A bare steel valve handle needs a comfortable cover that also shows from a distance which way it points. The handle is a flat strip, 20 mm wide and 3 mm thick; measured along it from the corner of the bend where it starts, it is 56 mm long, has a tip with 9.5 mm corner radii and a 4.5 mm hole through it at 46 mm, and a sliding latch comes up to the bend and must stay free. Hands push sideways with up to 120 N and may pull along it, indoors, sometimes wet; 8,000 are needed a year.

Red PVC is soft to the hand and easy to see. I mould it straight on to the strip, which gives a tight fit with no glue.

PVC doesn't bond to steel by itself, so a pull could draw the cover off. The material flows through the 4.5 mm hole and forms a plug that keys it.

The wall is 1.75 mm on the flats, making the grip 23.5 mm wide and 6.5 mm thick. Long edges are rounded at 3.2 mm, nearly a full half-round for the fingers. That still leaves about 1.1 mm over the strip's corners.

The cover starts 6 mm from the bend's corner, clear of the curve and the latch, and runs 1.75 mm past the tip. Its outline is symmetrical about the strip, so a mould opening square to the flats releases it.

CAD program (CadQuery, mm):

```python
"""Grip."""

import cadquery as cq

STRIP_W, STRIP_T = 20, 3
HANDLE, TIP_R = 56, 9.5
KEY_D, KEY_AT = 4.5, 46  # the grip is keyed through this hole
GRIP_WALL, GRIP_START, GRIP_R, GRIP_MOUTH_R = 1.75, 6, 3.2, 1

lever = (
    cq.Workplane("XY")
    .box(STRIP_W, HANDLE, STRIP_T, centered=(True, False, True))
    .edges("|Z and >Y")
    .fillet(TIP_R)
    .cut(cq.Workplane("XY").center(0, KEY_AT).circle(KEY_D / 2).extrude(STRIP_T, both=True))
)

grip = (
    cq.Workplane("XY", origin=(0, GRIP_START, 0))
    .box(
        STRIP_W + 2 * GRIP_WALL,
        HANDLE + GRIP_WALL - GRIP_START,
        STRIP_T + 2 * GRIP_WALL,
        centered=(True, False, True),
    )
    .edges("|Z and >Y")
    .fillet(TIP_R + GRIP_WALL)
    .faces("|Z")
    .edges("not <Y")
    .fillet(GRIP_R)
    .faces("<Y")
    .edges()
    .fillet(GRIP_MOUTH_R)
    .cut(lever)
)

result = grip
```
